Two 28 mm steel pipes cross at right angles under a cart, their axes 50 mm apart in height: the upper is a frame rail, the lower hangs from it and carries batteries. Design the plain one of the two clamp halves that join them. An M6 bolt, level and midway between the axes, runs at 45 degrees to both pipes and draws this half toward a threaded counterpart, until both sit on a spacer 12 mm in diameter and 15.4 mm long round the bolt. A crossing carries about 100 N at rest and three times that over a floor step. The halves must go on from the side, since the rail is already built in. Dry indoor use; 2,400 a year.

With 2,400 a year, and a counterpart of the same form, a press tool pays. I blank 2.5 mm DC01, form it along the diagonal, then trim and punch it.

Each half is a hook on one side of the rail, a waist, and a hook on one side of the lower pipe. The hooks are 36 mm long and reach 13 mm above the rail's axis and 13 mm below the lower pipe's. There the two halves stand only 10.4 mm apart inside, so a 28 mm pipe can't drop through even if the bolt loosens.

The waist is 18 mm wide, with a 6.6 mm hole for the bolt. Its inner face lies 8 mm from the middle, 0.3 mm more than half the spacer. The bolt therefore first springs the waist in by 0.3 mm, which loads the hooks, and then tightens on the spacer without crushing the pipes.

The model, in FreeCAD:

```python
"""Cross half."""

import math

import FreeCAD as App
import Part
from FreeCAD import Vector

PIPE_D = 28
CROSS_DROP = 50
PIPE_R = PIPE_D / 2
JOINT_T = 2.5
CROSS_COLLAR = 36
CROSS_NECK = 8
CLEAR = {3: 3.4, 4: 4.5, 5: 5.5, 6: 6.6, 8: 9}


def outline(corners, z=0):
    """A face through corners (u, v), or (u, v, radius) where they are rounded."""
    points = [Vector(c[0], c[1], z) for c in corners]
    bends = []
    for i, (u, v, *radius) in enumerate(corners):
        corner = points[i]
        if radius and radius[0]:
            r = radius[0]
            before = (points[i - 1] - corner).normalize()
            after = (points[(i + 1) % len(points)] - corner).normalize()
            half_angle = before.getAngle(after) / 2
            start = corner + before * (r / math.tan(half_angle))
            middle = corner + (before + after).normalize() * (r / math.sin(half_angle) - r)
            end = corner + after * (r / math.tan(half_angle))
            bends.append([start, middle, end])
        else:
            bends.append([corner])
    edges = []
    for bend, following in zip(bends, bends[1:] + bends[:1]):
        if len(bend) == 3:
            edges.append(Part.Arc(*bend).toShape())
        edges.append(Part.LineSegment(bend[-1], following[0]).toShape())
    return Part.Face(Part.Wire(edges))


def cross_form(grow, past=0):
    """The inside or outside of a crossing: one hook about X, one about Y below it, and a neck that faces the diagonal."""
    side = (CROSS_NECK + grow) * math.sqrt(2)
    length = CROSS_COLLAR + 2 * past
    upper = Part.makeCylinder(PIPE_R + grow, length, Vector(-length / 2, 0, 0), Vector(1, 0, 0))
    lower = Part.makeCylinder(PIPE_R + grow, length, Vector(0, -length / 2, -CROSS_DROP), Vector(0, 1, 0))
    neck = outline([(-side, 0), (0, -side), (side, 0), (0, side)], -CROSS_DROP).extrude(Vector(0, 0, CROSS_DROP))
    return upper.fuse(lower).fuse(neck).removeSplitter()


CROSS_DIAGONAL = App.Placement(
    Vector(0, 0, -CROSS_DROP / 2),
    App.Rotation(Vector(1, -1, 0), Vector(0, 0, 1), Vector(-1, -1, 0), "ZXY"),
)


def make_cross_half():
    """Trimmed, as seen along the diagonal, to two bands and a waist."""
    side, hook, band, waist = CROSS_NECK * math.sqrt(2), 7, PIPE_R - 1, 9
    quarter = [(waist, CROSS_DROP / 2 - band, 2), (30, CROSS_DROP / 2 - band, 0), (30, CROSS_DROP / 2 + band, 0)]
    trim = [(u, -v, r) for u, v, r in quarter[::-1]] + quarter
    trim = trim + [(-u, v, r) for u, v, r in trim[::-1]]

    half = cross_form(JOINT_T).cut(cross_form(0, past=1))
    half = half.common(outline(trim, -40).extrude(Vector(0, 0, 80)).transformed(CROSS_DIAGONAL.toMatrix()))
    open_side = outline([(-40, 40 - side), (40 - side, -40), (40, 40)], hook - CROSS_DROP)
    half = half.cut(open_side.extrude(Vector(0, 0, CROSS_DROP - 2 * hook)))
    half = half.cut(Part.makeBox(60, 30, 30, Vector(-30, 0, -band)))
    half = half.cut(Part.makeBox(30, 60, 30, Vector(0, -30, band - CROSS_DROP - 30)))
    half = half.cut(Part.makeCylinder(CLEAR[6] / 2, 20, CROSS_DIAGONAL.Base, Vector(-1, -1, 0)))
    return half.removeSplitter()


result = make_cross_half()
Part.show(result)
```
